Design the body of a small peristaltic pump for a crop-spraying drone. Three rollers run round an upright shaft, with their outer sides 27.8 mm from its axis, and squeeze a rubber tube of 14 mm outside and 9 mm bore. The tube's centreline is 17 mm above the tray on which the pump stands, and both ends leave to the rear, 24.7 mm either side of the shaft. Each end has a fitting with a neck 10 mm wide and 12 mm high, which must lift out upwards with the tube. The rotor is 26 mm tall and runs on a flanged bush, 8 mm outside, with a 1 mm flange. A lid with the motor closes the top; three M4 screws pass from it to the tray, 33 mm ahead of the shaft and 25 mm to each side, and 47 mm behind. The tank is 69 mm ahead. Chemicals may leak in. Yearly need: 4,000.

The track sets the pump's flow, because the tube must close under each roller. Two tube walls are 5 mm together. The track's radius is 32 mm at the top and, with draft, 31.85 mm at the tube's height. That leaves 4.05 mm at the rollers, so the walls are pressed by about a fifth.

I mould the case in glass-filled nylon: stiff enough to hold the track, and cheap to repeat. Track, hollows and slots all open upwards with draft, so the mould needs no slides.

The floor is 3.2 mm thick with an 8 mm hole for the bush. With its flange and the rotor above, the case comes to 31 mm high. Open-topped slots, 10.3 mm wide, take the fitting necks. A chamfer round the track's mouth leads the tube in as the rotor is turned. The front corners are hollowed behind the track, which avoids thick, sinking walls, and three holes take the screws. The rear one narrows from 5.1 mm at the top to 4.5 mm at the foot; the front two pierce only the floor of the hollow, at 4.5 mm.

A 5 mm hole drains the case through its floor, 36 mm behind the shaft, between the rotor and the rear screw's pillar. The slots begin 10.95 mm above the tray and the floor lies at 3.2 mm, so without the hole leaked chemicals would stand nearly 8 mm deep round the bush and the rotor, and meet the hands of whoever changes the tube. A plain core pin forms it, still without slides. The tray would shut this drain, so I ask its designer for a 5 mm hole right beneath it.

The model, in FreeCAD:

```python
"""Pump case."""

import math
import FreeCAD as App
import Part
from FreeCAD import Vector

UP, DOWN = Vector(0, 0, 1), Vector(0, 0, -1)


def polar(r, angle):
    return r * math.cos(math.radians(angle)), r * math.sin(math.radians(angle))


def corners(dx, dy, x=0, y=0):
    return [(x - dx, y - dy), (x + dx, y - dy), (x + dx, y + dy), (x - dx, y + dy)]


def paired(points):
    """Points of the left side, then their twins on the right, in order round the outline."""
    return [*points, *((p[0], -p[1], *p[2:]) for p in points[::-1])]


def lean(height, angle):
    return height * math.tan(math.radians(angle))


TRACK_R = 32
PUMP_H = 31
PUMP_WALL = 3.2
PUMP_REAR = 54
PUMP_PLAN = [(-44, -36, 13), (PUMP_REAR, -36, 5), (PUMP_REAR, 36, 5), (-44, 36, 13)]
PUMP_BOLTS = [(-33, -25), (-33, 25), (47, 0)]
TUBE_R = 24.7
TUBE_Z = 17
FITTING_NECK = (12, 5)
PUMP_END = 5


def outline(points, r=0, inset=0):
    """The wire of an anticlockwise polygon with round corners; a third number at a corner is its own radius."""
    spots = [Vector(p[0], p[1], 0) for p in points]
    bends = []
    for i, p in enumerate(points):
        spot = spots[i]
        u = (spot - spots[i - 1]).normalize()
        v = (spots[(i + 1) % len(spots)] - spot).normalize()
        turn = math.atan2(u.cross(v).z, u.dot(v))
        normals = Vector(-u.y - v.y, u.x + v.x, 0)
        spot = spot + normals * (inset / (1 + u.dot(v)))
        radius = p[2] if len(p) > 2 else r
        if radius:
            radius -= math.copysign(inset, turn)  # inner corners grow as the outline shrinks
            reach = radius * abs(math.tan(turn / 2))
            middle = spot + (v - u).normalize() * (radius / math.cos(turn / 2) - radius)
            bends.append((spot - u * reach, middle, spot + v * reach))
        else:
            bends.append((spot, None, spot))
    edges = []
    for i, (start, middle, end) in enumerate(bends):
        if middle is not None:
            edges.append(Part.Arc(start, middle, end).toShape())
        edges.append(Part.LineSegment(end, bends[(i + 1) % len(bends)][0]).toShape())
    return Part.Wire(edges)


def prism(profile, z0, z1, draft):
    """A solid from z0 to z1 that narrows on the way; profile gives the wire for an inset."""
    first = profile(0).translated(Vector(0, 0, z0))
    last = profile(lean(abs(z1 - z0), draft)).translated(Vector(0, 0, z1))
    return Part.makeLoft([first, last], True, True)


def holes(points, d, z0, z1, draft=0):
    """Round cutters, d across at z0."""
    length, along = abs(z1 - z0), UP if z1 > z0 else DOWN
    if draft:
        return [Part.makeCone(d / 2, d / 2 - lean(length, draft), length, Vector(p[0], p[1], z0), along) for p in points]
    return [Part.makeCylinder(d / 2, length, Vector(p[0], p[1], z0), along) for p in points]


MIDDLE = [(0, 0)]
ALONG_X = App.Rotation(Vector(1, 1, 1), 120)  # x to y, y to z, z to x


def pump_track(inset=0):
    r, rear = TRACK_R - inset, PUMP_REAR - PUMP_END - inset
    c = 1 - inset
    k = c * (1 - math.sqrt(0.5))
    return Part.Wire([
        Part.LineSegment(Vector(0, -r, 0), Vector(rear - c, -r, 0)).toShape(),
        Part.Arc(Vector(rear - c, -r, 0), Vector(rear - k, -r + k, 0), Vector(rear, -r + c, 0)).toShape(),
        Part.LineSegment(Vector(rear, -r + c, 0), Vector(rear, r - c, 0)).toShape(),
        Part.Arc(Vector(rear, r - c, 0), Vector(rear - k, r - k, 0), Vector(rear - c, r, 0)).toShape(),
        Part.LineSegment(Vector(rear - c, r, 0), Vector(0, r, 0)).toShape(),
        Part.Arc(Vector(0, r, 0), Vector(-r, 0, 0), Vector(0, -r, 0)).toShape(),
    ])


def fitting_slots(reach=1):
    """The tube lifts out of these with its two fittings."""
    half, low = FITTING_NECK[1] + 0.15, TUBE_Z - FITTING_NECK[0] / 2 - 0.05
    start = PUMP_REAR - PUMP_END - 2
    slots = []
    for y in (-TUBE_R, TUBE_R):
        wire = outline([(y - half - 0.3, PUMP_H + 1), (y - half, low, 2), (y + half, low, 2), (y + half + 0.3, PUMP_H + 1)])
        slot = Part.Face(wire).extrude(Vector(0, 0, PUMP_REAR + reach - start))
        slot.Placement = App.Placement(Vector(start, 0, 0), ALONG_X)
        slots.append(slot)
    return slots


side_pocket = paired([(-41, -33, 10), (-11, -33, 1), *(polar(TRACK_R + 2.8, a) for a in (232, 211, 190))])
bolt_post = corners(5.5, 4.8, PUMP_BOLTS[2][0] + 0.7)

case = prism(lambda inset: outline(PUMP_PLAN, 0, inset), PUMP_H, 0, 0.6)
case = case.cut(prism(pump_track, PUMP_H, PUMP_WALL, 0.6))
case = case.cut(prism(lambda inset: outline(side_pocket, 1.5, inset), PUMP_H, PUMP_WALL, 0.6))
case = case.fuse(prism(lambda inset: outline(bolt_post, 3, inset), 1, PUMP_H, 0.6)).removeSplitter()

cutters = holes(PUMP_BOLTS, 5.1, PUMP_H, 0, 0.6)
cutters += holes(MIDDLE, 2 * TRACK_R + 2, PUMP_H, PUMP_H - 2.4, 28)  # leads the tube into the track as the rotor is turned
cutters += holes(MIDDLE, 8, 0, PUMP_WALL)
cutters += holes([(36, 0)], 5, 0, PUMP_WALL)  # drains leaked chemicals, through a like hole in the tray
cutters += fitting_slots()
for cutter in cutters:
    case = case.cut(cutter)

result = case.removeSplitter()
Part.show(result)
```
